Two air cylinders, one on each side of a hinged lid, must share one shutting line and one opening line. Design the part that splits both lines; it rides on the lid's flat rear wall, where two M4 threads lie 40 apart on a level line. Each line arrives from behind and leaves to the left and to the right, all through push-in fittings with G1/8 threads, 13 across flats, for 6 mm hose with a 4 mm bore. Pressure is 7 bar at most, and the lid swings 40° up to 150 times an hour. Yearly need: 200.

Six ports and two passages fit in one block of 6061-T6, 56 x 42 x 22, milled from flat bar and anodised.

- **Passages:** two 5 mm galleries run the full length, 22 apart. They are wider than the hose's 4 mm bore, so they don't throttle it. Each is drilled from both ends.
- **End ports:** a G1/8 port at each end of each gallery. At 22 apart, fittings of 13 across flats leave at least 7 between them for a spanner.
- **Inlets:** one port from the rear face into each gallery, 14 deep, so that the drill passes the gallery's axis by 3. They are set 7 to either side of the middle.
- **Screws:** two 4.5 holes on the centre line, 40 apart, run between the galleries. Nearly 4 mm of metal is left to the port threads, ample for 7 bar.

CAD program (CadQuery, mm):

```python
"""Lid manifold. Two galleries share the air between the lid cylinders. It is drawn from its seat on the lid."""

import cadquery as cq

CLEAR = {3: 3.4, 4: 4.5, 5: 5.5, 6: 6.6, 8: 9, 10: 11}  # ISO 273
G18, G14 = 9.73, 13.16  # ISO 228: G1/8, G1/4
PIPE = {G18: (0.907, 8.5), G14: (1.337, 12.5)}  # pitch, depth of a port's thread
MANIFOLD = (56, 42, 22)
MANIFOLD_SCREWS = [(-20, 0), (20, 0)]
GALLERY_D, GALLERY_Y, END_PORT_DEPTH, INLET_X, INLET_DEPTH = 5, 11, 12, 7, MANIFOLD[2] / 2 + 3
SIDES = (-1, 1)

MANIFOLD_ENDS = [(t * GALLERY_Y, 0) for t in SIDES]
MANIFOLD_INLETS = [(-t * INLET_X, t * GALLERY_Y) for t in SIDES]  # shut, open


def port(places, thread, depth):
    pitch, thread_depth = PIPE[thread]
    return places.cboreHole(round(thread - pitch, 1), thread, thread_depth, depth)


block = cq.Workplane("XY").box(*MANIFOLD, centered=(True, True, False))

block = block.faces(">X").workplane(centerOption="CenterOfBoundBox").pushPoints(MANIFOLD_ENDS).hole(GALLERY_D)
for end in ("<X", ">X"):
    places = block.faces(end).workplane(centerOption="CenterOfBoundBox").pushPoints(MANIFOLD_ENDS)
    block = port(places, G18, END_PORT_DEPTH)

places = block.faces(">Z").workplane(centerOption="CenterOfBoundBox").pushPoints(MANIFOLD_INLETS)
block = port(places, G18, INLET_DEPTH)

block = (
    block.faces(">Z")
    .workplane(centerOption="CenterOfBoundBox")
    .pushPoints(MANIFOLD_SCREWS)
    .hole(CLEAR[4])
)

result = block
```
